The front end of a jack's hydraulic unit needs closing. One piece should hold the reservoir tube on, guide and seal the ram, and be the ram's last stop.

Datum is the cylinder's front end face.
- Cylinder: 35 mm bore, M42 × 1.5 outside, full thread for 12.75 mm. Slots in its end let out oil and air from round the ram, which must reach the reservoir.
- Reservoir tube: 60 mm outside, 56 mm inside, ending 9.6 mm behind datum. A 2 mm rubber ring on its end is to be squeezed by 0.4 mm.
- Ram: 24.94 mm, sealed by a 25 × 2.5 mm O-ring.
- The arm's ears come to 15.5 mm ahead of datum.

Should the piston reach the stop, allow for 690 bar behind it, 66 kN. 100,000 a year.

The piece seats on the cylinder's end face, and that fixes everything else. A shoulder 8 mm behind the face leaves 1.6 mm for the 2 mm rubber ring, so the squeeze doesn't depend on how hard the nut is turned. A 55.7 mm spigot centres the tube.

The thread runs from 3 to 11.5 mm behind the face. Beyond that it is bored out to 42.5 mm, so the nut seats before it meets the run-out of the cylinder's thread. Over 8.5 mm, 66 kN shears about half of π × 42 × 8.5 mm², near 120 MPa, which ductile iron stands.

Ahead of the face, a 14 mm long guide with a 25 mm bore uses nearly all the room before the arm's ears. It holds the O-ring's groove, and its outer end is a 41 mm hexagon for the spanner.

Three 3 mm holes join the slots to the reservoir; with three, one lies low however the nut comes to rest. It is sand cast, turned and drilled.

CAD program (CadQuery, mm):

```python
"""Tank nut."""

from math import cos, radians, sin
import cadquery as cq


def step(point, length, angle):
    """The point that lies a length further on, at an angle from +x."""
    return point[0] + length * cos(radians(angle)), point[1] + length * sin(radians(angle))


RAM_D = 25
CYLINDER_THREAD = 42
FINE = 1.5
TANK_D = 60
TANK_WALL = 2
NUT_THREAD_L, NUT_SPIGOT, GUIDE_L, NUT_AF = 13, 5, 14, 41
NUT_MOUTH = FINE - NUT_THREAD_L  # the nut's first pitch is bored out, and passes over the end of the cylinder's thread
DRAFT = 2
CAST_R = 2


def turned(corners):
    return cq.Workplane("XZ").polyline(corners).close().revolve(360, (0, 0, 0), (0, 1, 0))


def drilled(at, d, depth, point=0.3):
    """The room that a drill leaves."""
    return turned([(0, 0), (d / 2, 0), (d / 2, depth), (0, depth + point * d)]).translate(at)


RELIEF_R = CYLINDER_THREAD / 2 + 0.25
NUT_SHOULDER, NUT_BODY, NUT_RELIEF, ROD_SEAL = NUT_SPIGOT - NUT_THREAD_L, 6, (48, 3), (29.3, 5.5, 8.8)
VENTS = [((*step((0, 0), 24.5, a), -NUT_THREAD_L), 3, NUT_THREAD_L - 2) for a in (0, 120, 240)]  # one lies low however the nut comes to rest


def nut_head():
    return (
        cq.Workplane("XY")
        .circle(TANK_D / 2)
        .extrude(NUT_BODY)
        .faces(">Z")
        .workplane()
        .polygon(6, NUT_AF / cos(radians(30)))
        .extrude(GUIDE_L - NUT_BODY, taper=DRAFT)
        .faces("|Z")
        .faces(">Z[1]")
        .edges("%LINE")
        .fillet(CAST_R)
        .faces(">Z")
        .workplane()
        .hole(RAM_D)
    )


spigot, thread = TANK_D / 2 - TANK_WALL - 0.15, CYLINDER_THREAD / 2
part = turned([(thread, NUT_MOUTH), (RELIEF_R, NUT_MOUTH), (RELIEF_R, -NUT_THREAD_L), (spigot, -NUT_THREAD_L), (spigot, NUT_SHOULDER),
               (TANK_D / 2, NUT_SHOULDER), (TANK_D / 2, 0), (NUT_RELIEF[0] / 2, 0), (NUT_RELIEF[0] / 2, -NUT_RELIEF[1]), (thread, -NUT_RELIEF[1])])
part = part.union(nut_head())
part = part.cut(cq.Workplane("XY", origin=(0, 0, ROD_SEAL[1])).circle(ROD_SEAL[0] / 2).extrude(ROD_SEAL[2] - ROD_SEAL[1]))
for vent in VENTS:
    part = part.cut(drilled(*vent))

result = part
```
